- Shrouds the nine control blades of a plug-in unit and guides the cabinet's plug onto them. 120 V, under 1 A.
- Datum: z = 0 on the terminal base's top, x = 0 at the blades' mid-plane, y = 0 at the middle blade.
- Blades: nine at 9 mm pitch in y, each 6 mm wide, 1.5 mm thick, 22 mm high. Their feet, 1.5 mm thick, run out toward −x to wire screws.
- Plug: above z = 7 mm its contacts need 4.8 mm on each face of a blade. It has a 4.6 mm polarising pin at (10.1, 0), 15 mm long, and two catches 5 mm wide on the +x side at y = ±9, z = 15.5 to 19.5.
- Base: 79.2 mm long under the housing, from x = −7.5 to 3.8. Wire barriers lie beyond x = −7.5.
- Fingers must not reach a blade with the plug out.
- Volume: 3,000 a year.

Nine separate wells answer both demands, guiding the plug and keeping fingers off. Each is 7.4 × 11.8 mm with 1.6 mm walls, which leaves 4.9 to 5.1 mm on each face of the blade where the plug's contacts go. The wells rise 31 mm above the base, so a 22 mm blade ends 9 mm below the mouth.

I injection-mould it in flame-retardant nylon, which is tough enough for the plug's catches. The wells draw along z. The front face has two windows for the catches and one opening in each way, all shaped by a single slide along x. The catch windows are 4.4 mm high, from z = 15.3 to 19.7 mm, for 0.2 mm of play above and below. At 4 mm they would be no taller than the catches, and the plug might not latch.

A boss in the middle of that face takes the polarising pin in a hole 15.5 mm deep. Ribs between the ways stiffen the face, and a rim 8 mm deep stiffens the mouth. At the back each well has a notch for the blade's foot, and the wall above it holds the blade down. A finger inside stands 0.1 mm from the blade's heel and stops it sliding toward +x. The lower skirt laps over the base, to which it is welded.

CAD program (CadQuery, mm):

```python
"""Terminal housing. Shrouds each blade in a well that guides the plug; the boss takes the plug's polarising pin.

The brief's datum lies at (15.5, 0, 24.5) here.
"""

import cadquery as cq

DRAFT = 0.5
WAYS, WAY_PITCH, WAY_WALL = 9, 9, 1.6
WAYS_Y = [(k - (WAYS - 1) / 2) * WAY_PITCH for k in range(WAYS)]
WALLS_Y = [(k - WAYS / 2) * WAY_PITCH for k in range(WAYS + 1)]
WAY_HALF, WAYS_END = (WAY_PITCH - WAY_WALL) / 2, WALLS_Y[-1] + WAY_WALL / 2
BED_TOP = 24.5
SHROUD_X, SHROUD_Z, RIM_Z, RIM_PROUD = (8, 23), (16, 55.5), 47.5, 0.7
RIB_X, RIB_FOOT, SILL_Z, FINGER_Z, CATCH_WINDOW_Z = 26, 9.5, 19, 32.5, (39.8, 44.2)  # 0.2 of play above and below the plug's catches
PLUG_BOSS_X, PLUG_BOSS_Z, PLUG_PIN_D = 30, (38, 53), 5
BLADE_T = 1.5
BLADE_HALF = 3
BLADE_X = sum(SHROUD_X) / 2


def block(x, half, start, end, draft=0, radius=0, ways=(0,)):
    """A block of width 2 * half about each y in ways, from z = start to z = end; draft narrows it toward the end."""
    profile = cq.Sketch().rect(x[1] - x[0], 2 * half)
    if radius:
        profile = profile.vertices().fillet(radius)
    return (
        cq.Workplane("XY", origin=(0, 0, start))
        .pushPoints([(sum(x) / 2, y) for y in ways])
        .placeSketch(profile)
        .extrude(end - start, taper=draft)
    )


def shroud_windows(x):
    """A window in each way, with a finger that backs its blade, and two for the plug's catches."""
    half, finger, tip = WAY_HALF - 1.1, WAY_HALF - 2.1, BED_TOP + BLADE_T
    return (
        block(x, half, SILL_Z + 0.5, FINGER_Z, ways=WAYS_Y)
        .cut(block(x, finger, tip, FINGER_Z + 1, ways=WAYS_Y))
        .union(block(x, half, *CATCH_WINDOW_Z, ways=(-WAY_PITCH, WAY_PITCH)))
    )


def plug_boss(half, start, end):
    root = SHROUD_X[1] - 1
    return (
        cq.Workplane("XY", origin=(0, 0, start))
        .polyline([(root, -half), (PLUG_BOSS_X, 0.2 - half), (PLUG_BOSS_X, half - 0.2), (root, half)])
        .close()
        .extrude(end - start)
        .edges("|Z and >X")
        .fillet(half - 1)
    )


(left, right), (low, top), wall, tip = SHROUD_X, SHROUD_Z, WAY_WALL, BED_TOP + BLADE_T
rim, frame, heel = WAYS_END + RIM_PROUD, WAYS_END - 0.4, BLADE_X + BLADE_T / 2 + 0.1

rib_x = (right - 0.5, RIB_X)
ribs = (
    block(rib_x, frame, low, RIM_Z)
    .cut(block((right - 1, RIB_X + 1), WAYS_END - wall, SILL_Z, RIM_Z + 1))
    .union(block(rib_x, wall / 2, RIB_FOOT, RIM_Z, ways=WALLS_Y[1:-1]))
    .union(block(rib_x, WALLS_Y[-4], CATCH_WINDOW_Z[1] + 1, RIM_Z))
)
pin_hole = (
    cq.Workplane("XY", origin=(RIB_X - 0.4, 0, top))
    .circle(PLUG_PIN_D / 2)
    .extrude(PLUG_BOSS_Z[0] + 2 - top, taper=DRAFT)
)

housing = (
    block((left, right), WAYS_END, RIM_Z, low, draft=DRAFT)
    .union(block((left - RIM_PROUD, RIB_X + 0.4), rim, RIM_Z, top, draft=DRAFT, radius=1))
    .union(ribs)
    .union(plug_boss(4.5, *PLUG_BOSS_Z))
    .union(plug_boss(5.5, PLUG_BOSS_Z[1], top))
    .cut(pin_hole)
    .cut(block((left - 1, right - wall), WAYS_END - wall, low, BED_TOP, draft=DRAFT))
    .cut(block((left + wall, right - wall), WAY_HALF, top, BED_TOP, draft=DRAFT, radius=0.6, ways=WAYS_Y))
    .cut(block((left - 1, left + wall + 1), BLADE_HALF + 0.1, BED_TOP, tip, ways=WAYS_Y))
)
for y in WAYS_Y:
    housing = housing.union(
        cq.Workplane("XZ", origin=(0, y, 0))
        .polyline([(heel, tip), (right - wall + 0.2, tip), (right - wall + 0.2, tip + 5), (heel, tip + 2.5)])
        .close()
        .extrude(WAY_HALF - 2.1, both=True)
    )
housing = housing.cut(
    block((right, RIB_X - 1.2), WAY_HALF, top, RIM_Z + 2.5, draft=DRAFT, ways=[y for y in WAYS_Y if y])
).cut(shroud_windows((right - wall - 1.5, right + 0.1)))

result = housing
```
